At the corner of a welding cell's skid, an operator needs a standing-height surface for a teach pendant and an emergency stop. From its middle, it is welded on a folded column that spans −30 to 20 mm across and ±70 mm along. The skid's edges are 120 mm away across and 224 mm along, and nothing may overhang them. The pendant, 190 × 300 mm and 1 kg, lies centred at (0, −55). The stop's box, 68 mm square, stands at (72, 176), takes its cable from below and has M4 screws at (52, 149) and (92, 203). Someone may lean on an end with 500 N. Make 40 a year.

Pendant and stop box lie end to end, so the top is long and narrow: 230 × 440 mm. That holds both, with 47 mm between them, and stays inside the skid's edges. The corners have 12 mm radii because people brush past.

A flat plate of 4.76 mm S235 is enough. From the column's side to the end is 150 mm, so 500 N gives 75 N m. Over 230 × 4.76²/6 = 868 mm³ that is 86 MPa on average, and the end sinks at least 1.3 mm. The column's side is only 50 mm wide, though, so the stress gathers there. If half the moment passes through a strip that wide, 37.5 N m over 189 mm³ make 199 MPa, still below the 235 MPa at which S235 yields. To fold, the plate would have to yield right across, at 235 × 230 × 4.76²/4, or 306 N m. No ribs or folded edges are needed, and the plate welds directly to the column.

A 20 mm hole under the stop box takes its cable, which so stays off the top. Below the plate it hangs free beside the column, 665 mm down to the deck, where a knee or a bag can catch it: a strap round the column must hold it. Two M4 threads go straight through the plate, more than one screw diameter long, so no nuts are needed underneath. The outline is laser cut, the threads are tapped in a jig, and paint follows welding.

The part in build123d (millimetres):

```python
"""Desk."""

from collections import defaultdict, namedtuple
from build123d import *

LEAD = 0.5  # lead-in chamfer
BORE_TAPER = (1, 1.73)
Metric = namedtuple("Metric", "pitch core clear head key sink")
M = {3: Metric(0.5, 2.5, 3.4, 5.5, 2.5, 6.5), 4: Metric(0.7, 3.3, 4.5, 7, 3, 8), 5: Metric(0.8, 4.2, 5.5, 8.5, 4, 10),
     6: Metric(1, 5, 6.6, 10, 5, 11), 8: Metric(1.25, 6.8, 9, 13, 6, 15), 10: Metric(1.5, 8.5, 11, 16, 8, 18),
     12: Metric(1.75, 10.2, 13.5, 18, 10, 20), 16: Metric(2, 14, 17.5, 24, 14, 26), 20: Metric(2.5, 17.5, 22, 30, 17, 33)}
Holes = namedtuple("Holes", "name plane spots d depth tap through sink ream", defaults=(0, True, None, False))
Cut = namedtuple("Cut", "name plane outline depth above fit seal", defaults=(0, 0, False, False))  # above: stock over the plane; seal: one slides into this fit
Disc = namedtuple("Disc", "d x y", defaults=(0, 0))
Patch = namedtuple("Patch", "x0 x1 y0 y1 r", defaults=(0,))
Z = Vector(0, 0, 1)


def tapped(name, plane, spots, size, depth, through=False):
    return Holes(name, plane, spots, M[size].core, depth, size, through)


def drill_d(holes):
    return holes.d - holes.ream * (0.2 if holes.d <= 13 else 0.5)


def drill_depth(holes):
    """Blind threads are drilled three pitches deeper, blind reamed holes 1.5 mm."""
    return holes.depth + (0 if holes.through else 3 * M[holes.tap].pitch if holes.tap else 1.5 * holes.ream)


def sized_depth(holes):
    """A reamer goes a little further than the pin."""
    return holes.depth + holes.ream * (0.5 if holes.through else 1)


def outline_of(*outlines):
    """The sketch of discs and patches together."""
    alike = defaultdict(list)
    for o in outlines:
        if isinstance(o, Disc):
            alike[o.d, 0, 0].append((o.x, o.y))
        else:
            alike[o.x1 - o.x0, o.y1 - o.y0, o.r].append(((o.x0 + o.x1) / 2, (o.y0 + o.y1) / 2))
    with BuildSketch() as sketch:
        for (w, h, r), middles in alike.items():
            with Locations(middles):
                RectangleRounded(w, h, r) if r else Rectangle(w, h) if h else Circle(w / 2)
    return sketch.sketch


def revolved(profile):
    """A solid of revolution about z from (diameter, z) corners."""
    with BuildPart() as part:
        revolve(Face(Wire.make_polygon([(d / 2, 0, z) for d, z in profile])), Axis.Z)
    return part.part


def hole_shape(holes):
    d = holes.tap or holes.d
    mouth = [(holes.sink[0], 0), (holes.sink[0], -holes.sink[1]), (d, -holes.sink[1])] if holes.sink else [(d, 0)]
    if holes.through:
        return revolved([(0, 0), *mouth, (d, -holes.depth), (0, -holes.depth)])
    pilot, full, deep = drill_d(holes), sized_depth(holes), drill_depth(holes)
    runout = [(pilot, -full), (pilot, -deep)] if deep > full else []
    return revolved([(0, 0), *mouth, (d, -full), *runout, (0, -deep - 0.3 * pilot)])


def cut_shape(cut):
    o = cut.outline
    if cut.fit:
        deep, long = BORE_TAPER if cut.seal else (LEAD, LEAD)
        return cut.plane.location * Pos(o.x, o.y) * revolved([(0, 0), (o.d + 2 * deep, 0), (o.d, -long), (o.d, -cut.depth), (0, -cut.depth)])
    floor = cut.plane.offset(-cut.depth) * (outline_of(o) if isinstance(o, tuple) else o).face()
    return Solid.extrude(floor, cut.plane.z_dir * (cut.depth + cut.above))


def machine(features):
    """Cuts faces, seats, pockets and holes from the part being built."""
    if cuts := [cut_shape(f) for f in features if isinstance(f, Cut)]:
        add(cuts, mode=Mode.SUBTRACT)
    if holes := [f.plane.location * Pos(*spot) * hole for f in features if isinstance(f, Holes) for hole in [hole_shape(f)] for spot in f.spots]:
        add(holes, mode=Mode.SUBTRACT)


def pierced(sketch, *openings):
    """A sketch less discs and patches."""
    with BuildSketch() as flat:
        add(sketch)
        if openings:
            add(outline_of(*openings), mode=Mode.SUBTRACT)
    return flat.sketch


DESK = Patch(-115, 115, -220, 220, 12)
DESK_T = 4.76
STATION_AT = (72, 176)
STATION_SCREWS = [(-20, -27), (20, 27)]
STATION_THREADS = tapped("stop station screws", Plane.XY.offset(DESK_T), [(STATION_AT[0] + u, STATION_AT[1] + v) for u, v in STATION_SCREWS], 4, DESK_T, True)
STATION_WAY = Disc(20, *STATION_AT)


def desk_flat():
    return pierced(outline_of(DESK), STATION_WAY)


sketch = desk_flat()
t = DESK_T
features = [STATION_THREADS]

with BuildPart() as part:
    extrude(sketch, t, dir=Z)
    machine(features)

result = part.part
```
